Mains wiring sits in a steel box on the outside wall of a parts washer, and splashed degreaser must not creep in behind it. Design the seal between box and wall.

Everything is centred on the box. Its flange is 148 x 88 mm with 26 mm corners; the opening inside is 104 x 60 mm with 12 mm corners. Four studs stand on the wall in a 130 x 42 mm rectangle. Each has a round shoulder, 9 mm across and 3.5 mm high, and the flange is pulled down onto these shoulders. The wall is painted sheet and not perfectly flat. The box comes off now and then for service. One per washer, 8,000 a year.

The shoulders hold the flange 3.5 mm off the wall whatever the torque, so the thickness sets the squeeze. I take 5 mm of closed-cell nitrile foam: it is pressed down by 30 %, enough to follow a wavy painted wall without the thin flange bowing between studs. Closed cells do not soak up fluid, and nitrile stands mineral degreaser.

The outline follows the flange and the opening, which leaves a band 14 mm wide along the long sides and 22 mm at the ends. The four 9 mm holes fit round the shoulders, so the studs also locate the gasket while the box is offered up. About 4 mm of foam remains outside each hole, the narrowest place in the seal.

A steel-rule die cuts outline, opening and holes in one stroke from sheet.

The part in CadQuery (millimetres):

```python
"""Gasket. Closed-cell nitrile foam under the switch box; the studs' flanges in its holes set the squeeze."""

import cadquery as cq

STUD_D = 9
BOX_L = 104
BOX_W = 60
BOX_R = 12
BOX_FLANGE = (148, 88, 26)
BOX_STUDS = (130, 42)
GASKET_T = 5

flange_l, flange_w, flange_r = BOX_FLANGE

opening = (
    cq.Workplane("XY")
    .rect(BOX_L, BOX_W)
    .extrude(GASKET_T)
    .edges("|Z")
    .fillet(BOX_R)
)

gasket = (
    cq.Workplane("XY")
    .rect(flange_l, flange_w)
    .extrude(GASKET_T)
    .edges("|Z")
    .fillet(flange_r)
    .cut(opening)
    .faces(">Z")
    .workplane(origin=(0, 0, 0))
    .rarray(*BOX_STUDS, 2, 2)
    .hole(STUD_D)
)

result = gasket
```
